A stepper motor stands at the foot of each upright of a large 3D printer and turns a lead screw. Your part ties its top to the upright. The motor's rear end stands on the base, which takes the screw's thrust, so the part has to keep the motor upright and hold its torque of 0.42 N m.

From the shaft's axis and the motor's top face: the motor is NEMA 17, 42 mm square, with a 22 mm pilot and four M3 threads on a 31 mm square. The upright's flat rear face is 24 mm ahead of the axis and has two M4 threads on its centreline, 13 and 22 mm above the motor's face. A coupling 20 mm across turns on the axis from 12 mm up.

At its lowest, the moving beam leaves 32 mm free above the motor's face, within 12 mm of the centreline. Dry indoor use. We build 6,000 a year.

With the thrust going into the base, a simple angle is enough. It is 2.5 mm S235 steel, laser-cut, bent once and powder coated.

The level leg lies on the motor's face, with a 22.3 mm hole round the pilot and four 3.4 mm screw holes. These are round, because nothing is tensioned here.

The upright leg is only 20 mm wide and ends 28 mm above the motor's face, so it stays inside the room that the beam leaves. It lies flat on the upright, with 4.5 mm holes at 13 and 22 mm. Its inner face is 21.5 mm from the axis. A 2.2 mm screw head there still leaves about 9 mm to the coupling.

The torque tries to turn the leg off the upright's face. Over half its width that is 420 / 10 = 42 N, little against the clamping force of two M4 screws.

The model, in FreeCAD:

```python
"""Z bracket."""

import FreeCAD as App
import Part
from FreeCAD import Vector

SIDES = (-1, 1)
CLEAR = {2: 2.4, 3: 3.4, 4: 4.5, 5: 5.5}  # clearance holes
PLATE_T = 2.5
BEND = 2 * PLATE_T  # outer radius of a bracket's bend
CELL = 20
FOOT_H = 15
BASE_H = 40
BASE_TOP = FOOT_H + BASE_H
UPRIGHT_Y = 67
SCREW_Y = 101
Z_MOTOR_L, Z_BRACKET_Z = 40, (108, 117)
MOTOR_S, MOTOR_PITCH, MOTOR_PILOT = 42, 31, 22  # NEMA 17
MOTOR_HOLES = [(sx * MOTOR_PITCH / 2, sy * MOTOR_PITCH / 2) for sx in SIDES for sy in SIDES]


def outline(points, holes=()):
    """A polygon, less round holes (d, x, y)."""
    wires = [Part.makePolygon([Vector(x, y, 0) for x, y in [*points, points[0]]])]
    for d, x, y in holes:
        wires.append(Part.Wire(Part.makeCircle(d / 2, Vector(x, y, 0))))
    return Part.makeFace(wires, "Part::FaceMakerBullseye")


def leg(u0, u1, length, holes=(), corner=2.0):
    return outline([(u0, 0), (u1, 0), (u1, length - corner), (u1 - corner, length), (u0 + corner, length), (u0, length - corner)], holes=holes)


def motor_face(x=0.0, y=0.0):
    return [(MOTOR_PILOT + 0.3, x, y)] + [(CLEAR[3], x + u, y + v) for u, v in MOTOR_HOLES]


half, root, top = MOTOR_S / 2, UPRIGHT_Y + CELL / 2 + BEND - SCREW_Y, BASE_TOP + Z_MOTOR_L + BEND

base = outline([(-half, root), (half, root), (half, half - 3), (half - 3, half), (3 - half, half), (-half, half - 3)], holes=motor_face())
base = base.extrude(Vector(0, 0, PLATE_T))

# bend of inner radius PLATE_T
edge = Part.Face(Part.makePolygon([
    Vector(-10, root, 0),
    Vector(10, root, 0),
    Vector(10, root, PLATE_T),
    Vector(-10, root, PLATE_T),
    Vector(-10, root, 0),
]))
bend = edge.revolve(Vector(0, root, BEND), Vector(-1, 0, 0), 90)

# upright leg, from the bend's end
flange = leg(-10, 10, 23, [(CLEAR[4], 0, z - top) for z in Z_BRACKET_Z]).extrude(Vector(0, 0, PLATE_T))
flange.Placement = App.Placement(Vector(0, root - PLATE_T, BEND), App.Rotation(Vector(1, 0, 0), 90))

bracket = base.fuse([bend, flange]).removeSplitter()

result = bracket
Part.show(result)
```
